Under the battery of a 150 g combat robot there is a printed floor with layer ridges, and I don't want the pouch rubbing on it. Please design the layer between them; we use 150 a year. The battery's underside is 36.5 x 18.8 mm and must sit 0.5 mm above the floor. Low kerbs stand 0.2 mm outside the battery at the back and at one end. The battery weighs 15 g and is pressed down with about 3 N. It is lifted out for each charge, while this layer stays in the robot.

The height is set at 0.5 mm, so I use foam tape of that thickness. It is sticky on one side only: it stays on the floor and the battery lifts off freely.

At 28 x 14 mm it lies 4.25 mm inside the battery's ends and 2.4 mm inside its sides. It can be stuck down slightly askew without climbing a kerb. The pressure is low, 3 N / 392 mm² = 8 kPa, so covering the whole underside would gain little. Corners of 1 mm radius are less likely to lift than square ones. It is cut from sheet.

The part in CadQuery (millimetres):

```python
"""Battery tape."""

import cadquery as cq

TAPE_T, BATTERY_TAPE, TAPE_R = 0.5, (28, 14), 1  # a cushion under the pack, sticky underneath only

result = (
    cq.Workplane("XY")
    .box(*BATTERY_TAPE, TAPE_T, centered=(True, True, False))
    .edges("|Z")
    .fillet(TAPE_R)
)
```
